- Holds the head of a leg-lifting cylinder above the top tube of a cattle crush's rear flap.
- Datum: midpoint between the cylinder's two M12 bolts, on the face where its head block seats. The bolts are 46 mm apart, level.
- Head block: 70 wide, 40 high, 50 deep. The cylinder's axis is 25 mm behind the face.
- Flap tube: its top is 119 below the datum, it is 76.2 high with corners of 9.5 radius, and its rear face is the post's front plane.
- A 35 mm shaft crosses 80 below the datum, its near side 8 mm ahead of that plane.
- Load: 11 kN straight down on the cylinder's axis.
- Outdoor and wet; 40 a year.

A flat plate standing on the tube's rear face passes behind the shaft with 8 mm to spare, so it needs no cut-out or bend. It is laser cut.

The cylinder hangs off one side, and that bends the post evenly over its free height. With 15.88 mm plate the load is 25 + 7.9 = 33 mm from the middle, which makes 362 N m. The plate is 84 mm wide. Across the two bolt holes 60 mm remains, or 2,520 mm³, and the stress is 144 MPa. In S355 that leaves more than half in reserve for a kicking cow.

The thickness also gives the M12 bolts 1.3 diameters of thread, cut after welding, so nothing stands out in front towards the shaft. The lower 64 mm of the post overlaps the tube. The top 9.5 mm of that stands off the tube's rounded corner, so the welds run up both sides of the flat 55 mm below.

The part in FreeCAD (millimetres):

```python
"""Hind ram post. x across, y up; the origin lies between the bolts in the middle of the thickness, 7.94 in front of the seat face.

FLAP_TOP_Z is the height of the tube's middle, HIND_RAM_Z that of the bolts.
"""

import FreeCAD as App
import Part
from FreeCAD import Vector

T16 = 15.88
HEAD_BOLTS = 46
FLAP_TOP_Z = 1848
HIND_RAM_Z = 2005


def plate(x0, x1, y0, y1, r, t):
    box = Part.makeBox(x1 - x0, y1 - y0, t, Vector(x0, y0, -t / 2))
    return box.makeFillet(r, [e for e in box.Edges if e.BoundBox.ZLength > t / 2])


def holes(d, points):
    return [Part.makeCylinder(d / 2, 200, Vector(x, y, -100)) for x, y in points]


post = plate(-42, 42, FLAP_TOP_Z - 26 - HIND_RAM_Z, 22, 5, T16)
post = post.cut(holes(12, [(s * HEAD_BOLTS / 2, 0) for s in (1, -1)]))

result = post
Part.show(result)
```
